Two cables from an actuator end in plugs that sit side by side, and we want one cover over both connections, to keep dust and knocks off. Each plug is 7.5 x 10 mm and 13 long. As a pair they are 16 mm wide and 11 high with their latches.

Taking the cover's front edge as zero, the plugs' front faces lie at 15 mm, and the space ahead of them must stay free for the mating sockets. At the back the cables, 5 mm each, leave together, one above the other.

The cover goes onto the cables before the plugs are fitted and is slid forward last; a technician must be able to push it back by hand. It carries no load and hangs free in factory air up to 40 °C. 10,000 are needed a year.

A cover that slides by hand and shrugs off knocks wants to be soft, so it is injection-moulded in TPE with a 1 mm wall.

The mouth is 20.6 mm square outside, 18.6 inside, and stays nearly that wide for 26 mm. This passes the plug pair with about 1 mm a side and leaves 15 mm in front for the sockets. The sides then draw in smoothly to a neck of 9.6 x 12.1 mm. Its opening, 7.6 x 10.1 mm, just holds two 5 mm cables stacked.

The total length is 63 mm. The section never widens toward the neck, so the long core pulls out through the mouth. The corners are rounded all along, and the mouth's edges have a 0.4 mm radius, which is kinder to the fingers.

CAD program (build123d, mm):

```python
"""Hood."""

from build123d import *

HOOD_WALL, HOOD_LIP_R = 1, 0.4
HOOD_ROWS = [(0, 20.6, 20.6, 2.2), (26, 20, 20, 2.2), (30, 19.6, 19.7, 2.3), (34, 18.2, 18.5, 2.5), (38, 16.1, 16.9, 3), (42, 13.8, 15.3, 3.5),
             (46, 11.6, 13.7, 4), (50, 10.2, 12.7, 4.3), (54, 9.8, 12.3, 4.4), (63, 9.6, 12.1, 4.4)]  # from the mouth: width, height, corner radius


def hood_body(wall=0):
    with BuildPart(mode=Mode.PRIVATE) as hood:
        for rows in (HOOD_ROWS[:2], HOOD_ROWS[1:-1], HOOD_ROWS[-2:]):  # mouth, shoulder and neck
            for z, width, height, radius in rows:
                with BuildSketch(Plane.XY.offset(z)):
                    RectangleRounded(width - 2 * wall, height - 2 * wall, radius - wall)
            loft()
    return hood.part


with BuildPart() as hood:
    add(hood_body())
    add(hood_body(HOOD_WALL), mode=Mode.SUBTRACT)
    fillet(hood.faces().sort_by(Axis.Z)[0].edges(), HOOD_LIP_R)

result = hood.part
```
